This insulator holds the output contacts of a hot-swap power supply and guides them into the host's socket. In mm: x from its middle, y from the case's end (host toward -y), z from the board's top.

- Board: 1.6 thick, front edge at y -13.5, with 2.49 holes at x/y ±31/-5.
- Host: a nose 58 wide, z -1.5 to 10, enters 8 deep. Guide posts, 4.6 diameter, at x ±32.2, z 6.5, enter 11; they may start 0.8 off centre.
- Six blades, 2.3 x 6.2 at z 0.9-7.1, pitch 6.35 from x -8.175; their bodies behind are 9 high.
- 24 posts, 0.64 square, pitch 2.54 from x -26.35 and z 0.7, in four rows of six.
- All contacts are pushed in from behind and soldered to the board.
- The case's end plate hangs down to z 11.5 at y 0-1.
- 45 A in all; flame-retardant.

Contacts come in from behind and the socket from the front, so a wall 2 mm thick between mouth and chambers holds them all. The part is moulded in PBT with 30% glass, grade V0. The chambers open toward the board and draw with the main mould. One slide forms the mouth and the contacts' holes. Draft is 0.6°.

The shroud is 72 mm wide, to surround the guide posts. Their pockets are 5 mm across and flare to 6.5 at the rim, which gathers a post 0.8 mm off centre. From the mouth's back (y -15.7) on, the pocket at x -32.2 ends at x -29, which leaves 1.1 mm to the posts' chamber. If it ran in to x -26.8, as far as its twin does, it would cut through the 2 mm wall into that chamber, in a gap 1 mm wide and 3.9 mm high, and leave only 0.15 mm of plastic beside the nearest post's hole, too thin to mould. A lip hangs in front of the board's edge with 0.2 mm of gap, so under a hard push it meets the board, and the solder joints do not take all of it.

Two pegs locate the housing. Four small ribs on each measure 2.7 mm across and crush in the 2.49 mm hole. The peg between them is 2.3 mm thick, which leaves 0.1 mm all round for the crushed ribs; a peg of 2.5 mm would fill the hole and leave them no room. Slots above the blades let heat out. At the back the top drops by 0.6 mm, which leaves 0.8 mm under the case's end plate.

The part in CadQuery (millimetres):

```python
"""Output housing."""

import math

import cadquery as cq

BOARD_T = 1.6
DRAFT = 0.6
SHROUD_W, SHROUD_FRONT, SHROUD_BACK, SHROUD_TOP, LIP_Z = 72, -24, -10.2, 11.3, -3.2
BODY_W, BODY_BACK, FOOT_BACK, FOOT_H = 58, 0.7, -0.2, 3.9
MOUTH_W, MOUTH_Z, MOUTH_BACK, CHAMBER_FRONT, CHAMBER_H, CHAMBER_W = 58.8, (-2.3, 10.3), -15.7, -13.7, 9.8, 3.6
POCKET_X, POCKET_Z, POCKET_R, POCKET_LEAD, POCKET_BACK = 32.2, 6.5, 2.5, 0.8, -12.5
POCKET_END = -29  # behind the mouth, the pocket beside the posts' chamber ends here
POCKET_NOTCH, FLAP_ROOM = 0.8, 0.6  # a notch through each pocket's end; the step under the case's end plate
PEGS = [(i * 31, -5) for i in (-1, 1)]
PEG_D = 2.3  # leaves the ribs room to crush in the 2.49 hole
PEG_RIBS = 2.7
PEG_L = 4  # the pegs find the board before the tails
BLADE_PITCH = 6.35
PIN_PITCH = 2.54
PIN = 0.64
BLADE_XS = [7.7 + (i - 2.5) * BLADE_PITCH for i in range(6)]
PIN_X, PIN_CHAMBER_W = -20, 15.8
PIN_XS = [PIN_X + (i - 2.5) * PIN_PITCH for i in range(6)]
PIN_ZS = [0.7 + i * PIN_PITCH for i in range(4)]
BLADE_T = 0.5
BLADE_GAP = 1.8
BLADE_Z = (0.9, 7.1)
TOP_VENT_W, TOP_VENT_Y, REAR_VENT_W, REAR_VENT_Y = 1.1, (-12, -6.4), 1.8, -4.4


def across(y):
    """The x-z plane at y; it extrudes toward -y."""
    return cq.Workplane("XZ", origin=(0, y, 0))


def between(plane, u0, u1, v0, v1):
    """A rectangle from its four sides."""
    return plane.moveTo((u0 + u1) / 2, (v0 + v1) / 2).rect(abs(u1 - u0), abs(v1 - v0))


def housing_mouth():
    """The room that the host's socket enters, with the guide pockets and the holes for the contacts."""
    front = SHROUD_FRONT - 0.1
    mouth = between(across(front), -MOUTH_W / 2, MOUTH_W / 2, *MOUTH_Z).extrude(front - MOUTH_BACK, taper=DRAFT)
    ribs = (  # ribs on its floor
        across(MOUTH_BACK)
        .pushPoints([(x, MOUTH_Z[0]) for x in PIN_XS + [x + i * BLADE_PITCH / 4 for x in BLADE_XS for i in (-1, 1)]])
        .rect(0.9, 1.2)
        .extrude(MOUTH_BACK - front, taper=DRAFT)
    )
    mouth = mouth.cut(ribs)
    for side in (-1, 1):  # guide pockets with their lead-in
        for radius, depth, taper in (POCKET_R + POCKET_LEAD, 2 * POCKET_LEAD, 30), (POCKET_R, POCKET_BACK - front, DRAFT):
            end_radius = radius - depth * math.tan(math.radians(taper))
            pocket = (
                across(front)
                .center(side * (POCKET_X - 1.5), POCKET_Z)
                .slot2D(3 + 2 * radius, 2 * radius)
                .workplane(offset=-depth)
                .slot2D(3 + 2 * end_radius, 2 * end_radius)
                .loft(ruled=True)
            )
            if side < 0:  # keep clear of the posts' chamber; the mouth fills what this takes in front of its back
                pocket = pocket.cut(between(across(POCKET_BACK), POCKET_END, 0, *MOUTH_Z).extrude(POCKET_BACK - MOUTH_BACK + 1, taper=DRAFT))
            mouth = mouth.union(pocket)
    notch = across(front).center(0, POCKET_Z).rect(SHROUD_W, POCKET_NOTCH).extrude(-POCKET_NOTCH)
    contacts = (
        across(MOUTH_BACK)
        .pushPoints([(x, z) for x in PIN_XS for z in PIN_ZS])
        .rect(PIN, PIN)
        .pushPoints([(x, sum(BLADE_Z) / 2) for x in BLADE_XS])
        .rect(BLADE_GAP + BLADE_T, BLADE_Z[1] - BLADE_Z[0])
        .extrude(MOUTH_BACK - CHAMBER_FRONT - 0.3)
    )
    return mouth.union(notch).union(contacts)


def housing_chambers():
    """The rooms for the contacts' tails and the corings, all open toward the board."""
    chambers = cq.Workplane("XY")
    for x, w in [(PIN_X, PIN_CHAMBER_W), *[(x, CHAMBER_W) for x in BLADE_XS]]:
        chambers = between(chambers, x - w / 2, x + w / 2, CHAMBER_FRONT, BODY_BACK + 1)
    chambers = chambers.extrude(CHAMBER_H, taper=DRAFT)
    corings = (
        cq.Workplane("XY", origin=(0, 0, LIP_Z))
        .pushPoints([(side * (SHROUD_W + MOUTH_W) / 4, (SHROUD_FRONT + CHAMBER_FRONT) / 2) for side in (-1, 1)])
        .rect(3.4, 7)
        .extrude(5, taper=DRAFT)
    )
    return chambers.union(corings)


housing = cq.Workplane("XY")
for width, front, back, height in ((SHROUD_W, SHROUD_FRONT, SHROUD_BACK, SHROUD_TOP), (BODY_W, MOUTH_BACK, BODY_BACK, SHROUD_TOP),
                                   (SHROUD_W, MOUTH_BACK, FOOT_BACK, FOOT_H), (SHROUD_W, SHROUD_FRONT, CHAMBER_FRONT, LIP_Z)):
    # shroud, body, feet, and the lip that hangs before the board's edge
    housing = housing.union(between(cq.Workplane("XY"), -width / 2, width / 2, front, back).extrude(height, taper=DRAFT))

pegs = cq.Workplane("XY").pushPoints(PEGS).circle(PEG_D / 2).extrude(-PEG_L)
housing = housing.union(pegs).edges("<Z").chamfer(0.6)
for x, y in PEGS:
    peg_ribs = cq.Workplane("XY", origin=(x, y, 0)).polarArray(PEG_RIBS / 2 - 0.3, 0, 360, 4).circle(0.3).extrude(-BOARD_T)
    housing = housing.union(peg_ribs)

housing = housing.cut(housing_mouth()).cut(housing_chambers())

vents = cq.Workplane("XY", origin=(0, 0, SHROUD_TOP))  # vents over the blades, and the window over the pins
for x in BLADE_XS:
    vents = between(vents, x - TOP_VENT_W / 2, x + TOP_VENT_W / 2, *TOP_VENT_Y)
    vents = between(vents, x - REAR_VENT_W / 2, x + REAR_VENT_W / 2, REAR_VENT_Y, BODY_BACK + 1)
vents = between(vents, PIN_X - PIN_CHAMBER_W / 2 + 0.2, PIN_X + PIN_CHAMBER_W / 2 - 0.2, REAR_VENT_Y, BODY_BACK + 1)
housing = housing.cut(vents.extrude(CHAMBER_H - SHROUD_TOP, taper=1))

flap_room = between(
    cq.Workplane("XY", origin=(0, 0, SHROUD_TOP)), -SHROUD_W / 2, SHROUD_W / 2, -FLAP_ROOM, BODY_BACK + 1
).extrude(-FLAP_ROOM)

result = housing.cut(flap_room)
```
